Four artificial fingers close on one pull of up to 200 N, and this bar divides it so that each can stop where it meets the object. It swings on a 4 mm pin in a fork with a slot 4.6 mm wide; taking the pin as origin, there is room for 13.5 mm toward the index finger and 35 mm toward the little finger. One 1 mm braided tendon serves index and middle finger, another ring and little finger, and each must slide freely round its end of the bar so that its two fingers even out; the first pair does the pinching and should get about four fifths of the pull. The fork's root is a wedge with its edge 7.7 mm behind the pin and flanks sloping 25 degrees, which should limit the swing to 25 degrees. Need: 40 a year.

Shares go inversely with the arms. With 8 mm on the pinching side and 29 mm on the other, index and middle finger get 29/37, or 78 percent, and the bar still fits its room.

Each end has a fixed bollard with a groove 1.6 mm wide, round which the tendon slides at 3.5 mm radius. The grooves flare by 28 degrees toward the fingers, because the tendons leave aslant.

Bending is greatest at the pin. With the bar on its stop the short end can take all 200 N, and on 8 mm that gives 1.6 N m. The bar is 14 mm deep there and 4.2 mm thick. Even counting only the two 1.3 mm skins beside the grooves, the stress is 19 MPa, which PETG bears along its layers. It is therefore printed standing on its long edge. Beyond the pin the long arm tapers as the bending falls. The long end must not take the whole pull: 200 N on 29 mm would be 5.8 N m, too much for the bar, so a broken tendon has to be replaced before the hand is used again.

The rear edge lies 7 mm behind the pin, so at 25 degrees it meets the wedge's flank flat.

The part in CadQuery (millimetres):

```python
"""Balance bar. One tendon runs in a round groove about each end and serves two fingers. Index and middle finger, which pinch, hang on the short arm and get four fifths of the pull.
It is deepest at the pin, where it is bent most."""

import math
import cadquery as cq

PIN_BORE = 4.1
TENDON_D = 1
BAR_W = 14
BAR_END = 4.5
BAR_KNEE = -10
BAR_T = 4.2
BAR_ARMS = (8, -29)
BOLLARD_R = 3.5
BOLLARD_GROOVE = 1.6
GROOVE_FLARE = 28


def tan(angle):
    return math.tan(math.radians(angle))


root, half, edge = BOLLARD_R - TENDON_D / 2, BOLLARD_GROOVE / 2, BAR_W / 2
short, long = -BAR_ARMS[0] - BAR_END, BAR_END - BAR_ARMS[1]
plate = (
    cq.Sketch()
    .polygon([(-edge, short), (edge, short), (edge, -BAR_KNEE), (BAR_END, long), (-edge, long), (-edge, short)])
    .vertices()
    .fillet(BAR_END)
    .reset()
    .circle(PIN_BORE / 2 + 0.1, mode="s")
)
bar = cq.Workplane("XY").placeSketch(plate).extrude(BAR_T / 2, both=True)

reach, flare = root + BOLLARD_GROOVE, BAR_W * tan(GROOVE_FLARE)
for arm, way in zip(BAR_ARMS, (1, -1)):  # a groove flares toward the fingers, so that its tendon can leave aslant
    groove = (
        cq.Workplane("XY", origin=(0, -arm, 0))
        .polyline([(x, way * y) for x, y in ((BAR_W, -reach), (BAR_W, reach), (0, reach), (-BAR_W, reach + flare), (-BAR_W, -reach))])
        .close()
        .moveTo(0, 0)
        .circle(root)
        .extrude(half, both=True)
    )
    bar = bar.cut(groove)

result = bar
```
